Where two halves of a robot joint meet, a 4 mm gap runs right round. Bridge it so that a rubber band can seal it without rubbing.

Measure along the axis from the turning half's shoulder. That half has a seat 111.8 mm across from 0 to 2.5 mm. The gap follows, up to 6.5. The fixed half has a seat 112 mm across from 6.5 to 8.5 mm, where its own shoulder begins. Both shoulders are 116 mm across, and your part has to pass over one of them in assembly. It stays with the fixed half.

The band has a free bore of 113 mm and is 1.3 mm thick. It is stretched over your part, grips it, and may stand 0.5 mm proud of the shoulders. The joint turns at up to 30 rpm, dry, for years, and dust and splashes must stay out. 600 joints a year.

At 30 rpm the seat slides at about 0.18 m/s with no grease, so I choose carbon-filled PTFE, which runs dry with little friction. Plain PTFE would soon wear a gap. A plain closed ring has no joint for dust to enter.

Its bore is 111 mm, 1 mm under the fixed seat and 0.8 mm under the turning one, so it presses on both. A 112 mm bore would leave 0.1 mm all round over the turning seat, and dust and splashes would get in there. In a joint 30 °C warmer than at assembly, PTFE outgrows the aluminium seats by about 0.3 mm across. That leaves 0.5 mm at the turning seat for wear and for what the ring keeps of its stretch in assembly. The ring grips the larger, fixed seat harder, and stays with it.

The wall is 1 mm. On the fixed seat that makes the outside 114 mm, enough to stretch the 113 mm band so that it grips, and the band then stands 0.3 mm proud. The thin wall also lets the ring stretch 4.5% to pass the 116 mm shoulder. It shrinks back slowly, so a strap clamp presses it onto its seats before the band goes on.

The ring is 8.2 mm wide in a space of 8.5. Pushed against the fixed shoulder, it leaves 0.3 mm at the turning one. Lengths cut from carbon-filled PTFE tube need no mould.

CAD program (build123d, mm):

```python
"""Large slide ring. Its end at z = 0 lies 0.3 mm from the turning half's shoulder, and z runs toward the fixed half."""

from math import acos, sin, tan
from types import SimpleNamespace
from build123d import *

PILOT_H = 2.5
PILLAR, BOARD_T, FLANGE_T = 14, 1.6, 3
STAR_Z = 3
STAR_T = 2
LIP, WAVE_T, RING_GAP = 1, 0.7, 1.8  # behind the bearings, and between the motor's code wheel and the board
MAGNET_Z = 1.5
HOLDER_Z = 10
HOLDER_T = 1.5
HOLDER_PITCH = 6
LARGE = SimpleNamespace(
    name="Large", r=58, out=70, reach=66, wall=4, blend=10, flare=2, slant=15, rim=49, top=74,
    m=4, n=10, bolt_r=50, bolt_l=12, spigot=90, twist=11.5, washer=8.5, plate=4.5, gap=4, lip=2,
    gear_face=-60, gear_back=-20, gear_d=107, gear_t=12, nose=86, race=68, race_w=15, cup=62, pilot=70,  # size 25 gear
    gear_m=5, gear_n=8, gear_r=48, gear_l=25, out_m=5, out_r=26, out_l=12, hub=76, dish=66, centre=30,
    stator=85, stator_z=(-8, 18), rotor=50, bearing=(25, 37, 7), seat=28, bore=18, tube=(16, 13),
    pillar_r=48, pillars=(45, 135, 225, 315), star_r=24, ring=38, lead_r=36, window=(47, 24, -10, 40), pocket=42,
    window_plug=(30, 21), tube_plug=(0, 30), motor_plug=(21, -23.5), wrist_plug=(0, 41), loop_z=67, wire_bush=14, lid_pillar=12,
    disc=(25.5, 39.6, 0.5), discs=5, circlip=(23.9, 1.2), snap_ring=(38.2, 1.5), motor_nm=1.43, nm_per_amp=0.13, gear_nm=140, peak_nm=150)
SMALL = SimpleNamespace(
    name="Small", r=37.5, out=52, reach=42.65, wall=3.5, blend=7, flare=1.5, slant=22, rim=28.5, top=59,
    m=3, n=8, bolt_r=30.5, bolt_l=10, spigot=52, twist=15, washer=6.5, plate=3.5, gap=3, lip=1.5,
    gear_face=-45, gear_back=-19, gear_d=67, gear_t=8, nose=51, race=40, race_w=10, cup=36, pilot=42,  # size 14 gear
    gear_m=4, gear_n=6, gear_r=29.5, gear_l=20, out_m=3, out_r=14.5, out_l=8, hub=46, dish=38, centre=18,
    stator=50, stator_z=(-11.5, 7.5), rotor=29, bearing=(17, 26, 5), seat=19.5, bore=12, tube=(10, 7),
    pillar_r=29.5, pillars=(75, 180, 285), star_r=17, ring=25, lead_r=20.5, window=(28.5, 16, -8, 22), pocket=30,
    window_plug=(16.5, 14), tube_plug=(0, 18.5), motor_plug=(19.5, -17), loop_z=53, wire_bush=8, lid_pillar=8,
    disc=(17.3, 27.7, 0.4), discs=1, circlip=(16.2, 1), snap_ring=(27, 1.2), motor_nm=0.25, nm_per_amp=0.125, gear_nm=14, peak_nm=28)
for s in (LARGE, SMALL):
    s.mouth = -s.out + s.plate + s.gap
    s.room = s.r - s.wall
    s.shoulder = s.gear_back + FLANGE_T
    s.rear = s.stator_z[1] + 4
    s.floor = s.rear + FLANGE_T
    s.board = s.floor + PILLAR
    s.magnet = s.board + BOARD_T + MAGNET_Z
    s.holder = s.board + BOARD_T + HOLDER_Z
    s.boss = s.holder + HOLDER_T + s.lid_pillar
    s.ties = dict(tube=0, motor=s.room - 2 * HOLDER_PITCH, window=s.room - HOLDER_PITCH)
    s.bearing_z = (s.gear_back + PILOT_H + LIP, s.floor - LIP - WAVE_T - s.bearing[2])
    s.snap_z = s.bearing_z[0] + s.bearing[2]
    s.flats = s.gear_t - 0.5
    s.amps = round(s.motor_nm / s.nm_per_amp)
    s.rotor_z = (s.stator_z[0] + 4, s.stator_z[1] - 4)
    s.stack = s.discs * s.disc[2] + 0.2
    s.clip_z = s.floor + STAR_Z + STAR_T + s.stack
    s.ring_z = (s.clip_z + s.circlip[1], s.board - RING_GAP)
    s.pin_r = s.star_r + 2
    s.seam = (-s.out + s.lip, s.mouth + 2)


def corners(points):
    """Each corner (u, v), (u, v, radius) or (u, v, -chamfer) of a closed outline as entry, middle of its arc, exit."""
    found = []
    for before, p, after in zip([points[-1], *points], points, [*points[1:], points[0]]):
        here, size = Vector(*p[:2]), p[2] if len(p) > 2 else 0
        a, b = (Vector(*before[:2]) - here).normalized(), (Vector(*after[:2]) - here).normalized()
        half = acos(max(-1, min(1, a.dot(b)))) / 2
        back = size / tan(half) if size > 0 else -size
        middle = here + (a + b).normalized() * (size / sin(half) - size) if size > 0 else None
        found.append((here + a * back, middle, here + b * back))
    return found


def outline(points, plane=Plane.XY):
    """A closed sketch through the corners."""
    found, edges = corners(points), []
    for (entry, middle, leave), following in zip(found, [*found[1:], found[0]]):
        if (leave - entry).length > 1e-6:
            edges.append(Edge.make_line(entry, leave) if middle is None else Edge.make_three_point_arc(entry, middle, leave))
        if (following[0] - leave).length > 1e-6:
            edges.append(Edge.make_line(leave, following[0]))
    return plane * Face(Wire(edges))


def half_section(points):
    """The sketch of a turned piece, from (radius, z) corners."""
    return outline(points, Plane.XZ)


def ring_section(bore, d, z0, z1, edge=0):
    return [(bore / 2, z0, -edge), (d / 2, z0, -edge), (d / 2, z1, -edge), (bore / 2, z1, -edge)]


def make_ring(bore, d, height, edge=0):
    with BuildPart() as ring:
        revolve(half_section(ring_section(bore, d, 0, height, edge)), Axis.Z)
    return ring.part


s = LARGE

# Drawn free, in carbon-filled PTFE: the bore is 1 under the fixed seat and 0.8 under the turning one, and presses on both
result = make_ring(2 * s.r - 5, 2 * s.r - 3, s.seam[1] - s.seam[0] - 0.3)
```
